One unregulated gas line, with its valve and gauge, is built on its own mounting plate and then hung on two wall rails.

Requirements, from the point midway between the rails:
- Rails are 41 mm wide, centred 300 mm above and below, each with one M10 bolt on the line's axis.
- Three tube supports, each 32 x 12 mm at its base, stand at -267, -1 and +267 mm. Each is held from behind by two M4 screws, 22 mm apart, with heads 3.1 mm high.
- The supports' bases lie 15 mm in front of the rails.
- A 44 x 88 mm label needs a flat place.
- What stands on either side leaves room for a width of 95 mm.
- A careless hand may push the middle toward the wall with 120 N.
- It is in sight in a clean room, and wiped down.
- Yearly need: 200.

The plate spans 600 mm between bolts, so 120 N in the middle bends it with 120 x 600 / 4 = 18,000 N mm. A flat strip 80 mm wide and 2 mm thick would see 338 MPa, beyond what 304 bears. Turning its sides back into 14 mm flanges raises the section to about 2,440 mm⁴, and the stress falls to 84 MPa.

The ends step back 15 mm to feet that lie on the rails. The space behind the face also takes the M4 heads. The flanges stop 272 mm from the middle, short of the rails' edges at 279.5, and reliefs separate them from the end bends.

Laser cutting and a brake suit 200 a year. All bends have a 2 mm inside radius. The face is polished for wiping, and carries only the six 4.5 mm support holes.

The model, in FreeCAD:

```python
"""Tray D."""

import math
import FreeCAD as App
import Part
from FreeCAD import Vector

RAIL_Z = (120, 720)
SHEET_T = 2
SHEET_R = 2
TRAY_W, TRAY_L, TRAY_PAN, TRAY_H, TRAY_FLANGE = 80, 640, 560, 15, 14
TRAY_Z = sum(RAIL_Z) / 2
CLEAR = {4: 4.5, 10: 11}  # clearance holes by screw size
STANDOFF_SCREWS = 22
STANDOFF_LOW, STANDOFF_MID, STANDOFF_TOP = 153, 419, 687


def polar(r, angle, centre=(0, 0)):
    return (centre[0] + r * math.cos(math.radians(angle)), centre[1] + r * math.sin(math.radians(angle)))


def outline(across, *points):
    """A closed outline, with u along across and v up. (u, v, r) rounds that square corner; the first and last are sharp."""
    places = [across * p[0] + Vector(0, 0, p[1]) for p in points]
    edges, last = [], places[-1]
    for point, before, place, after in zip(points, places[-1:] + places[:-1], places, places[1:] + places[:1]):
        if len(point) == 3:
            a = (before - place).normalize() * point[2]
            b = (after - place).normalize() * point[2]
            edges.append(Part.LineSegment(last, place + a).toShape())
            edges.append(Part.Arc(place + a, place + (a + b) * (1 - math.sqrt(0.5)), place + b).toShape())
            last = place + b
        else:
            edges.append(Part.LineSegment(last, place).toShape())
            last = place
    return Part.Face(Part.Wire(edges))


def folded(across, t, r, *middle):
    """The section of a sheet along its middle line, with the inside radius r at each bend."""
    ways = [math.atan2(b[1] - a[1], b[0] - a[0]) for a, b in zip(middle, middle[1:])]
    sides = {1: [], -1: []}
    for point, before, after in zip(middle, ways[:1] + ways, ways + ways[-1:]):
        bend = math.remainder(after - before, math.tau)
        for side, points in sides.items():
            corner = polar(side * t / 2 / math.cos(bend / 2), math.degrees(before + bend / 2) + 90, point)
            points.append((*corner, r if side * bend > 0 else r + t) if bend else corner)
    return outline(across, *sides[1], *reversed(sides[-1]))


def discs(d, height, *places):
    return [Part.makeCylinder(d / 2, height, Vector(x, y, 0)) for x, y in places]


def standoff_holes():
    return [(side * STANDOFF_SCREWS / 2, z - TRAY_Z) for z in (STANDOFF_LOW, STANDOFF_MID, STANDOFF_TOP)
            for side in (-1, 1)]


TRAY_FLAT = TRAY_W / 2 - SHEET_T - SHEET_R  # half the width between the side bends
TRAY_SIDE = TRAY_PAN / 2 - 4 * SHEET_T  # half the length of a side flange


def hat(top, feet, height):
    """The middle line of a hat section, from its outside sizes."""
    leg, low, high = (top - SHEET_T) / 2, SHEET_T / 2, height - SHEET_T / 2
    return (-feet / 2, low), (-leg, low), (-leg, high), (leg, high), (leg, low), (feet / 2, low)


t, middle, side = SHEET_T, TRAY_H - SHEET_T / 2, (TRAY_W - SHEET_T) / 2

section = folded(Vector(0, 1, 0), t, SHEET_R, *hat(TRAY_PAN, TRAY_L, TRAY_H))
section.translate(Vector(-TRAY_W / 2, 0, 0))
part = section.extrude(Vector(TRAY_W, 0, 0))
corners = [e for e in part.Edges
           if abs(abs(e.CenterOfMass.y) - TRAY_L / 2) < 0.01 and abs(abs(e.CenterOfMass.x) - TRAY_W / 2) < 0.01]
part = part.makeFillet(SHEET_R, corners)

# bend reliefs at the ends of the side flanges
relief_w, relief_l = TRAY_W - 2 * TRAY_FLAT + t, 2 * (TRAY_SIDE + t)
for x in (-TRAY_W / 2, TRAY_W / 2):
    part = part.cut(Part.makeBox(relief_w, relief_l, TRAY_H, Vector(x - relief_w / 2, -relief_l / 2, 0)))

section = folded(Vector(1, 0, 0), t, SHEET_R, (-side, TRAY_H - TRAY_FLANGE), (-side, middle), (side, middle),
                 (side, TRAY_H - TRAY_FLANGE))
section.translate(Vector(0, -TRAY_SIDE, 0))
part = part.fuse(section.extrude(Vector(0, 2 * TRAY_SIDE, 0))).removeSplitter()

holes = discs(CLEAR[10], t, *[(0, z - TRAY_Z) for z in RAIL_Z])
holes += discs(CLEAR[4], TRAY_H, *standoff_holes())
for hole in holes:
    part = part.cut(hole)

result = part.removeSplitter()
Part.show(result)
```
